- Closes the underside of a box that carries a track's wheel drive, so that its two upright walls act together.
- Datum: the rear face of the bulkhead where the box begins, and the sprocket's axis, 485 behind it.
- The walls are a 20 thick drive plate and an 8 thick side plate, 45 apart. Both lower edges lie at least 62 below the axis. The side plate ends 380 behind the datum.
- A roller passes beneath, its top 68 below the axis.
- The belt pulls the drive forward with up to 37 kN, 75 outboard of the drive plate's middle and 134 outboard of the side plate's. A top plate shares the shear between the walls.
- Mud and water; part of a welded frame.
- Eight a year.

I first work out what the floor carries. The offset pull puts 37 × 75 / 59 = 47 kN of tension into the side plate, and that force has to cross between the walls through the top and the floor. If they share it equally, the rib takes about 24 kN along its 380 mm length: 24,000 / (380 × 12) = 5 MPa.

Mild steel is ample, and a flat bar 45 x 12 fills the gap as it comes. The only work is a saw cut at 380, with no holes. The 12 mm thickness isn't set by stress; it gives sturdy edges for fillet welds against an 8 and a 20 mm plate.

Set with its underside 50 below the axis, the bar leaves at least 12 mm of both walls standing below it as ledges for the welds, and it stays 18 clear of the roller.

The part in build123d (millimetres):

```python
"""Drive rib. It runs rearward along +x from the bulkhead's rear face at x = 0.

Its underside is on z = 0, which lies 50 below the sprocket's axis; y = 0 is midway between the walls.
"""

from build123d import *

TRACK_IN = 130
REAR_BULKHEAD_X = 2230
BULKHEAD_T = 20
DRIVE_W = -70
DRIVE_T = 20
DRIVE_SEAT_DEEP = 5
DRIVE_BACK = DRIVE_W + DRIVE_SEAT_DEEP - DRIVE_T
BOX_X, BOX_END, RIB_T = REAR_BULKHEAD_X + BULKHEAD_T, 2630, 12  # drive plate, inner plate, top and rib make a closed box up to the drive's flange


def drill(plane, points, d, depth):
    """Holes into the open part, from a plane along its normal."""
    with BuildSketch(plane) as sketch:
        with Locations(*points):
            Circle(d / 2)
    extrude(sketch.sketch, amount=depth, mode=Mode.SUBTRACT)


def block(xs, ys, zs, mode=Mode.ADD):
    """A box between three pairs of faces, in the open part."""
    with Locations((sum(xs) / 2, sum(ys) / 2, sum(zs) / 2)):
        Box(abs(xs[1] - xs[0]), abs(ys[1] - ys[0]), abs(zs[1] - zs[0]), mode=mode)


length = BOX_END - BOX_X
w = TRACK_IN + DRIVE_BACK
h = RIB_T
points = ()
d = 0

with BuildPart() as part:
    block((0, length), (-w / 2, w / 2), (0, h))
    if points:
        drill(Plane.XY, points, d, h)

result = part.part
```
